- Four of these clamp a servo motor's flange, housing and rear shield together, all aluminium.
- Datum: the seat under the head.
- Path: a 4.3 mm hole for 3.3 mm, then a 5 mm port for 98 mm.
- Thread: M4 in die-cast aluminium, from 101.3 to 109.3 mm, countersunk 0.5 mm at its mouth. Free room for 1 mm beyond.
- Head: in a notch 7.9 mm wide and 4.7 mm deep; it must stay below the face, which bolts to a machine. Tightened from that side.
- Load: 2 kN when tightened. In service everything warms by 75 K, and the aluminium outgrows steel by 11e-6 per K.
- 120,000 a year.

Heat is the hard load. Over 101 mm the aluminium outgrows the bolt by 101 × 11e-6 × 75 = 0.083 mm, and a stiff bolt turns that into force. So the shank is thin, 3.55 mm: its stiffness is 205,000 × 9.9 / 101 = 20 kN/mm, and the heat adds 1.7 kN. A full 4 mm shank would add 2.1 kN.

The total of 3.7 kN puts 3,700 / 8.78 = 421 MPa in the thread, the weakest section. Boron steel tempered to class 10.9 yields at about 900 MPa.

3.55 mm is also the thread's pitch diameter, so the bolt is headed from plain wire and the M4 thread is rolled up from it over 14 mm, with no cutting. Zinc plating keeps rust off.

A length of 109.5 mm uses the whole tapped depth and stands 0.2 mm out behind. The head is 7 mm across and 4 mm high, with a 3 mm hexagon socket, and lies 0.7 mm below the face.

The part in FreeCAD (millimetres):

```python
"""Tie bolt. Longer than any stock screw; the thread is rolled up from the shank."""

import math

import FreeCAD as App
import Part
from FreeCAD import Vector

BOLT_L = 109.5
BOLT_SHANK, BOLT_THREAD_L = 3.55, 14  # class 10.9, tightened to 2 kN; the hot housing adds up to 1.7 kN
CAP_HEADS = {3: (5.5, 2.5), 4: (7, 3)}  # ISO 4762: head, socket


def half_section(corners):
    """Corners (radius, z) of a piece that is revolved about z."""
    points = [Vector(r, 0, z) for r, z in corners]
    return Part.Face(Part.makePolygon(points + points[:1]))


def to_radius(contour, radius):
    """A turned contour closed to the axis or to a radius outside the piece."""
    return half_section([(radius, contour[0][1]), *contour, (radius, contour[-1][1])])


def make_cap_screw(d, length):
    head, socket = CAP_HEADS[d]
    profile = to_radius([(0.39 * d, -length), (d / 2, 0.12 * d - length), (d / 2, 0), (head / 2, 0), (head / 2, 0.9 * d), (0.45 * head, d)], 0)
    screw = profile.revolve(Vector(0, 0, 0), Vector(0, 0, 1), 360)
    corner = socket / 2 / math.cos(math.radians(30))
    points = [Vector(corner * math.cos(math.radians(60 * i)), corner * math.sin(math.radians(60 * i)), d) for i in range(6)]
    hexagon = Part.Face(Part.makePolygon(points + points[:1]))
    return screw.cut(hexagon.extrude(Vector(0, 0, -0.55 * d)))


bolt = make_cap_screw(4, BOLT_L)
relief = to_radius([(BOLT_SHANK / 2, 0), (BOLT_SHANK / 2, BOLT_THREAD_L - BOLT_L)], 4)
bolt = bolt.cut(relief.revolve(Vector(0, 0, 0), Vector(0, 0, 1), 360)).removeSplitter()

# Fillet between shank and head
neck = [
    e for e in bolt.Edges
    if isinstance(e.Curve, Part.Circle)
    and abs(e.Curve.Radius - BOLT_SHANK / 2) < 1e-4
    and abs(e.Curve.Center.z) < 1e-4
]
bolt = bolt.Solids[0].makeFillet(0.2, neck)

result = bolt
Part.show(result)
```
